- Holds 100 vials (12 x 32 mm, body 11.6 mm) for a gripper, and pulls out forward by hand for loading and washing.
- Datum: middle of the vial field on the level floor it slides on; x rearward, y left, z up.
- Vials: 10 x 10, pitch 14 mm, bottoms at z 10, upper 13 mm free.
- Two fixed guides, 10 mm wide and 6 mm high, leave a slot from y -71.3 to -68.1. Below z 2.4 both are undercut by 2 mm.
- Front: a door opening from y -75 to 83.5; the cover's face is at x -90.
- Rear: a steel tab at x 71, y 2 to 12, up to z 5.5. A 6 x 3 mm disc magnet carried by the tray pulls it there.
- Splashes of water, methanol, acetonitrile.
- 1,500 a year.

A hundred wells in each of 1,500 trays call for moulding. Polypropylene stands the solvents and washing.

The wells are 20 mm deep and narrow from 12.45 to 12.03 mm. That is mould draft, and it centres the vial best at its foot. A cone widens each mouth to 13.45 mm for easy loading.

Between four wells the plastic would be thick and sink. Square cores, just under 5 mm wide, rise there from below to 3 mm under the top and leave walls of about 1.5 mm.

The right wall, 2.5 mm thick, runs in the slot. A strip along its foot, 2 mm high and wide, lies under the outer guide's lip and keeps the tray from tipping as it comes out. The underside is hollow for 8 mm and open at the rear, so the inner guide passes beneath.

The front plate is 157.3 mm wide at its foot, 0.6 mm clear on each side, with a half-round finger hold. The magnet is pressed into a 5.91 mm hole facing the tab.

The model, in CadQuery:

```python
"""Vial tray.

The axes point as in the brief, but its datum, the middle of the vial field on the floor, lies here at (79, 81, 16).
"""

import math

import cadquery as cq

WALL = 2.5
DEEP_DRAFT = 0.6
FACE = -11
TRAY_DOOR = 6, 164.5
FLOOR = 16
WELLS, WELL_PITCH, WELL_D, WELL_DEEP, TRAY_AT, TRAY_TOP, TRAY_HALF = 10, 14, 12.45, 20, (79, 81), 46, 71  # vial 12x32
TRAY_UNDER, TRAY_HOLD = TRAY_TOP - WELL_DEEP - 2, (37, (84, FLOOR - 1))
MAGNET, MAGNET_AT = (6, 3), (TRAY_AT[0] + TRAY_HALF, TRAY_AT[1] + WELL_PITCH / 2, FLOOR + 4.2)
TRAY_EDGE = TRAY_AT[1] - TRAY_HALF


def about(middle, size):
    return middle - size / 2, middle + size / 2


def block(u, v, z, height, taper=DEEP_DRAFT):
    """A block from z up or down by height; its walls lean inward by taper."""
    middle = (sum(u) / 2, sum(v) / 2, z)
    return cq.Workplane("XY", origin=middle).rect(u[1] - u[0], v[1] - v[0]).extrude(height, taper=taper)


def wells(d, depth, taper):
    """Conical cutters for all wells, from the tray's top down."""
    cone = cq.Solid.makeCone(
        d / 2, d / 2 - depth * math.tan(math.radians(taper)), depth, cq.Vector(0, 0, 0), cq.Vector(0, 0, -1)
    )
    return (
        cq.Workplane("XY", origin=(*TRAY_AT, TRAY_TOP))
        .rarray(WELL_PITCH, WELL_PITCH, WELLS, WELLS)
        .eachpoint(lambda loc: cone.moved(loc), useLocalCoordinates=True)
    )


x, y = TRAY_AT
inside, rim = about(y, 2 * (TRAY_HALF - WALL)), (WELLS - 1) * WELL_PITCH / 2 + 4.8
between = [(i - (WELLS - 2) / 2) * WELL_PITCH for i in range(WELLS - 1)]
edge = [p for a in between for p in ((a, rim), (a, -rim), (rim, a), (-rim, a))]

tray = block((FACE + 1, x + TRAY_HALF), about(y, 2 * TRAY_HALF), FLOOR, TRAY_TOP - FLOOR)
tray = tray.union(block((FACE, FACE + 3), (TRAY_DOOR[0] + 0.6, TRAY_DOOR[1] - 0.6), FLOOR, 32))
lip = block((FACE + 1, x + TRAY_HALF - 1), (TRAY_EDGE - 2, TRAY_EDGE + 2), FLOOR, 2, taper=0)
tray = tray.union(lip.edges("|Z").fillet(1.8))  # runs under the guide's lip
tray = tray.cut(block((FACE + 3, 160), inside, FLOOR, TRAY_UNDER - FLOOR))
tray = tray.cut(block((FACE + 3, x - TRAY_HALF), inside, FLOOR, TRAY_TOP - WALL - FLOOR))

# the magnet pulls the tray onto its stop
tray = tray.union(
    block((MAGNET_AT[0] - 4.5, MAGNET_AT[0] - 0.2), about(MAGNET_AT[1], 9), TRAY_UNDER, FLOOR - TRAY_UNDER)
)
tray = tray.cut(cq.Workplane("YZ", origin=MAGNET_AT).circle((MAGNET[0] - 0.09) / 2).extrude(-MAGNET[1]))

# finger hold
tray = tray.cut(cq.Workplane("YZ", origin=(FACE, *TRAY_HOLD[1])).circle(TRAY_HOLD[0] / 2).extrude(5))

tray = tray.cut(wells(WELL_D, WELL_DEEP, DEEP_DRAFT))
tray = tray.cut(wells(WELL_D + 1, 1, 30))

# between the wells
for side, places in ((5, [(a, b) for a in between for b in between]), (2.8, edge)):
    cores = (
        cq.Workplane("XY", origin=(*TRAY_AT, FLOOR))
        .pushPoints(places)
        .polygon(4, side * math.sqrt(2))
        .extrude(TRAY_TOP - FLOOR - 3, taper=DEEP_DRAFT)
    )
    tray = tray.cut(cores)

result = tray
```
